Behind an upright plate 134 mm wide and 12 mm thick, with R40 shoulders 52 mm above the tilt axis, sits a drive that needs a light housing. Measured from that axis and the plate's front face, a 105 mm wheel turns 23 to 31 mm back, a motor reaches 55.2 mm back and a cable guide 57.4 mm. The housing slips over a 2.6 mm step in the plate, behind a 2.3 mm lip, and ends on a base plate's lip 171.7 mm below. The base plate has the same lip and step, and reaches 61 mm back, with R11 corners. Those plates have M3 threads in both side edges: 50 and 153 mm below, 6.5 mm back, and 165.8 mm below, 26 mm back. M4 clearance holes run through the upright plate 35.5 mm above, at ±51 mm. One side also holds a cable clip by two M3 screws, 12.7 mm apart one above the other, centred 13 mm below the axis and 43.5 mm back. It carries only handling loads, indoors, and must go on with the drive in place; 150 are needed a year.

The housing is deep, rounded and lightly loaded, and 150 a year don't pay for a mould. It is printed in PA12 powder and painted black, with a wall of 2.3 mm.

It goes on from above over the finished drive. Its back stands 61 mm behind the plate's face, so the inside clears the motor by 3.5 mm and the cable guide by 1.3 mm. The wheel's radius of 52.6 mm is more than the 52 mm to the top of the plate. A local bulge of 57 mm radius, whose flat ends are 1.7 mm thick, covers it and leaves 2.1 mm inside, so the rest of the housing needn't grow.

Each side screw has a pad behind it that bears on the plate's step, so tightening doesn't pull the wall inward. Two posts tied to the shoulders reach forward to the plate and hold threaded inserts for the M4 screws, since threads cut in nylon wear with repeated service. Bosses for two smaller inserts hold the cable clip.

The model, in build123d:

```python
"""Column cover.

The origin lies on the tilt axis, in the upright plate's front face; x points up and z forward.
Constants named _X or _Z, and COLUMN_CLIP, are places in the whole machine, where x points forward and z up, and are shifted to this origin.
"""

import math
from collections import namedtuple
from build123d import *

HALF = 67  # half the width of plate and housing
NOSE = 52  # from the tilt axis to the top of plate and housing
BASE_H = 65
GAP = 2  # under the base plate
COLUMN_X = -109  # front face of the upright plate
COLUMN_T = 61
SHOULDER_R = 40
BACK_R = 11
TILT_Z = 241
PLATE = 12  # thickness of the upright plate
LIP = 2.3  # edge of a plate that shows beside its cover
WALL = 2.3  # covers
STEP = WALL + 0.3  # a cover slips over this step in its plate, and bears on it by a pad at each screw
SEAM, PAD_R = 0.2, 3.5  # room between a cover's edge and the plate's lip
BULGE_R = 57  # clears the worm wheel
BULGE_FROM, BULGE_TO = -10, -37
COVER_SCREW_W = -6.5  # cover screws, behind a plate's outer face
PAN_Z = BASE_H + GAP
BOSS_R = 3.8
BOSS_L = 7.5
SIDE_SCREW_Z = 75.2
COLUMN_SCREWS_Z = (88, 191)
COLUMN_SIDE_SCREW_X = -135
SHOULDER_SCREWS = [(35.5, -51), (35.5, 51)]  # put in from the front of the upright plate
CLIP_SCREWS = 12.7
COLUMN_CLIP = (-152.5, 228)
UP = (0, 0, 1)
NORTH = (0, 1, 0)
ON_Z, UNDER_Z = (Align.CENTER, Align.CENTER, Align.MIN), (Align.CENTER, Align.CENTER, Align.MAX)
PITCH = {2.5: 0.45, 3: 0.5, 4: 0.7, 5: 0.8, 6: 1, 8: 1.25}
CLEARANCE = {3: 3.4, 4: 4.5, 5: 5.5, 6: 6.6}
COUNTERBORE = {3: 6, 4: 8, 5: 9.5}
SINK = 2.24  # head of an ISO 10642 screw, in diameters
Holes = namedtuple("Holes", "kind d face at depth head pitch", defaults=(0, None))


def at_z(z, points):
    return [(x, y, z) for x, y in points]


def both_sides(kind, d, half, places, depth):
    """The same holes in the two side faces at y = -half and +half; places are (x, z)."""
    return [Holes(kind, d, (0, s, 0), [(x, s * half, z) for x, z in places], depth) for s in (-1, 1)]


def clip_screws(middles):
    return [m + s * CLIP_SCREWS / 2 for m in middles for s in (-1, 1)]


COLUMN_COVER_HOLES = [
    *both_sides("sink", 3, HALF, [*((z - TILT_Z, COVER_SCREW_W) for z in COLUMN_SCREWS_Z), (SIDE_SCREW_Z - TILT_Z, COLUMN_SIDE_SCREW_X - COLUMN_X)], STEP),
    Holes("plain", 4, NORTH, [(z - TILT_Z, HALF, COLUMN_CLIP[0] - COLUMN_X) for z in clip_screws([COLUMN_CLIP[1]])], BOSS_L),
    Holes("plain", 5, UP, at_z(-PLATE, SHOULDER_SCREWS), 10)]


def drill(*patterns):
    """Cuts hole patterns into the piece that is being built; threads are drawn at their major diameter."""
    for holes in patterns:
        with Locations(*[Plane(p, z_dir=holes.face) for p in holes.at]):
            d = CLEARANCE[holes.d] if holes.kind in ("clear", "sink", "counterbore") else holes.d
            Cylinder(d / 2, holes.depth, align=UNDER_Z, mode=Mode.SUBTRACT)
            if holes.kind == "tap":
                Cylinder((d - PITCH[d]) / 2, holes.depth + 2 * PITCH[d], align=UNDER_Z, mode=Mode.SUBTRACT)
            if holes.kind == "ream":
                Cylinder(round(d) / 2 - 0.1, holes.depth + 0.6, align=UNDER_Z, mode=Mode.SUBTRACT)
            if holes.kind == "sink":
                Cone(d / 2, SINK * holes.d / 2, (SINK * holes.d - d) / 2, align=UNDER_Z, mode=Mode.SUBTRACT)
            if holes.kind == "counterbore":
                Cylinder(COUNTERBORE[holes.d] / 2, holes.head, align=UNDER_Z, mode=Mode.SUBTRACT)


def bosses(r, *patterns):
    """Adds a boss behind each hole, as long as the hole."""
    for holes in patterns:
        with Locations(*[Plane(p, z_dir=holes.face) for p in holes.at]):
            Cylinder(r, holes.depth, align=UNDER_Z)


def slab(sketch, z0, z1, mode=Mode.ADD):
    """Extrudes a sketch between two heights."""
    extrude(Pos(0, 0, z0) * sketch, z1 - z0, dir=UP, mode=mode)


def outline(*corners):
    """A face through corners (x, y) or (x, y, radius)."""
    with BuildSketch() as face:
        Polygon(*[c[:2] for c in corners], align=None)
        for x, y, r in (c for c in corners if len(c) > 2 and c[2] > 0):
            fillet(face.vertices().sort_by_distance((x, y, 0))[0], r)
    return face.sketch


def plan(x0, x1, half, r0, r1, inset=0):
    """A plan from x0 to x1, symmetric about y = 0, with corner radii r0 and r1 at its two ends."""
    x0, x1, half, r0, r1 = x0 + inset, x1 - inset, half - inset, r0 - inset, r1 - inset
    return outline((x0, -half, r0), (x1, -half, r1), (x1, half, r1), (x0, half, r0))


def rim_at(piece, z):
    """The outer edges of the largest face at height z."""
    faces = [f for f in piece.faces().filter_by(Axis.Z) if abs(f.center().Z - z) < 1e-4]
    return max(faces, key=lambda f: f.area).outer_wire().edges()


def bulge(z0, z1, inset=0):
    """The part of a cover that clears the worm wheel."""
    with BuildPart() as drum:
        with Locations((0, 0, z0)):
            Cylinder(BULGE_R - inset, z1 - z0, align=ON_Z)
        if not inset:
            fillet(drum.edges().filter_by(GeomType.CIRCLE), 1.5)
        split(bisect_by=Plane.YZ.offset(NOSE - 12))
    return drum.part


def column_plan(foot, inset=0):
    return plan(foot - inset, NOSE, HALF, 0, SHOULDER_R, inset)


def column_body(inset, foot):
    with BuildPart() as body:
        slab(column_plan(foot, inset), inset - COLUMN_T, -LIP - SEAM)
        fillet([e for e in rim_at(body, inset - COLUMN_T) if e.center().X > foot + 1], BACK_R - inset)
    return body.part


foot = PAN_Z + LIP + SEAM - TILT_Z
with BuildPart() as posts:
    with Locations(*at_z(-PLATE, SHOULDER_SCREWS)):
        Cylinder(4.5, 14, align=UNDER_Z)
    for x, y in SHOULDER_SCREWS:  # tied to the shoulder
        with Locations(Location((x, y, -PLATE), (0, 0, math.copysign(45, y)))):
            Box(5, 7, 14, align=(Align.MIN, Align.CENTER, Align.MAX))
with BuildPart() as cover:
    add(column_body(0, foot))
    add(bulge(BULGE_TO, BULGE_FROM))
    add(column_body(WALL, foot), mode=Mode.SUBTRACT)
    add(bulge(BULGE_TO + 1.7, BULGE_FROM - 1.7, WALL), mode=Mode.SUBTRACT)
    add(posts.part)
    bosses(PAD_R, *COLUMN_COVER_HOLES[:2])
    bosses(BOSS_R, COLUMN_COVER_HOLES[2])
    drill(*COLUMN_COVER_HOLES)

result = cover.part
```
